This plate tops a small tracked carrier's centre frame and passes 1,000 kg from four 100 x 80 mm pads, at x = -198 and 183, y = ±120 mm (x rearward, y from mid-width), into webs below: six crosswise, 390 mm long, at x = -334.5, -296.2, -257.8, 103.5, 141.8 and 180.2, and two lengthwise at y = ±150 between the third and fourth. It shares 25.4 kN with a lower plate at each 25 mm cylinder pin, at (-52, -103) and (-109, 103), and covers crosswise slide strips at x = -315.4, -277, 122.7 and 161, whose 9.5 mm high grease nipples at y = ±171 must be reachable, as must a 70 x 60 x 50 mm manifold lowered in from above. The side frames close to y = ±211, or ±227 between x = -229 and 75, and bring the cylinders' rod pins to (-52, 185) and (-109, -185), their 35 mm heads 10 mm below the plate; 300 are needed a year, for mud and jet washing.

The pads stand over or close beside webs, so the plate hardly has to span; the rear pads overhang it by 40 mm. I cut it by laser from 9.53 mm S355. Half a cylinder's thrust on the pin's hole gives 12.7 kN / (25 × 9.53) = 53 MPa, and the same thickness lets the 9.5 mm nipples lie flush in 16 mm pockets, safe from boots and loads.

The outline is 543 x 390 mm, which clears the closed side frames by 16 mm. Its middle 260 mm widens to 426 mm, where there is more room, and has a slot in each edge, 26 mm wide, over a rod pin. The pin's head can't pass the slot, so it is drawn with the side frame run out. A hatch of 208 x 160 mm between the pads lets the manifold through and leaves space for a hand and a spanner. The pin holes have 0.3 mm of play. Four 18 mm holes at x = -277, y = ±36 and ±108, are filled with weld, to tie down the strip below. To fuse at its bottom, a plug weld needs a hole at least 8 mm wider than the plate is thick, here 17.5 mm; a 10 mm hole would be 7.5 mm too narrow. The strip, 22 mm wide, covers the holes with 2 mm to spare on each side.

The model, in CadQuery:

```python
"""Deck."""

import cadquery as cq

T6 = 6.35
T10 = 9.53
LEFT, RIGHT = -1, 1
SIDES = (LEFT, RIGHT)
DECK_FRONT = -350
DECK_REAR = 193
DECK_HALF = 195
APRON_FRONT, APRON_REAR, APRON_HALF = -225, 35, 213  # the deck's wider middle
HATCH_X, HATCH_L, HATCH_W = -79, 208, 160
PLUG_WELD_D, PLUG_WELD_YS = 18, (-108, -36, 36, 108)  # filled with weld, onto the slide strip below; at least T10 + 8 wide, to fuse at the bottom
NIPPLE_POCKET = 16
NIPPLE_Y = 171
BEAM_W = 30
BEAM_SIDE_PLAY = 1
BEAM_STEP = BEAM_W + 2 * BEAM_SIDE_PLAY + T6
BEAM_XS = {RIGHT: (-277, 161), LEFT: (-277 - BEAM_STEP, 161 - BEAM_STEP)}
STRIP_XS = [x for side in SIDES for x in BEAM_XS[side]]
RAM_X, ANCHOR_Y, ANCHOR_D = {RIGHT: -52, LEFT: -109}, 103, 25
PIN_PLAY = 0.3


def anchor(side):
    return RAM_X[side], -side * ANCHOR_Y


DECK_NIPPLES = [(x, s * NIPPLE_Y) for x in STRIP_XS for s in SIDES]

apron = (
    cq.Workplane("XY")
    .moveTo((APRON_FRONT + APRON_REAR) / 2, 0)
    .rect(APRON_REAR - APRON_FRONT, 2 * APRON_HALF)
    .extrude(T10)
)
hatch = (
    cq.Workplane("XY")
    .moveTo(HATCH_X, 0)
    .rect(HATCH_L, HATCH_W)
    .extrude(T10)
    .edges("|Z")
    .fillet(12)
)

deck = (
    cq.Workplane("XY")
    .moveTo((DECK_FRONT + DECK_REAR) / 2, 0)
    .rect(DECK_REAR - DECK_FRONT, 2 * DECK_HALF)
    .extrude(T10)
    .union(apron)
    .edges("|Z")
    .fillet(5)
    .cut(hatch)
    .pushPoints([(RAM_X[s], s * APRON_HALF) for s in SIDES])  # over the rod pins when the gauge is closed
    .slot2D(76, 26, 90)
    .cutThruAll()
    .pushPoints([anchor(s) for s in SIDES])
    .circle((ANCHOR_D + PIN_PLAY) / 2)
    .cutThruAll()
    .pushPoints([(BEAM_XS[RIGHT][0], y) for y in PLUG_WELD_YS])
    .circle(PLUG_WELD_D / 2)
    .cutThruAll()
    .pushPoints(DECK_NIPPLES)
    .circle(NIPPLE_POCKET / 2)
    .cutThruAll()
)

result = deck
```
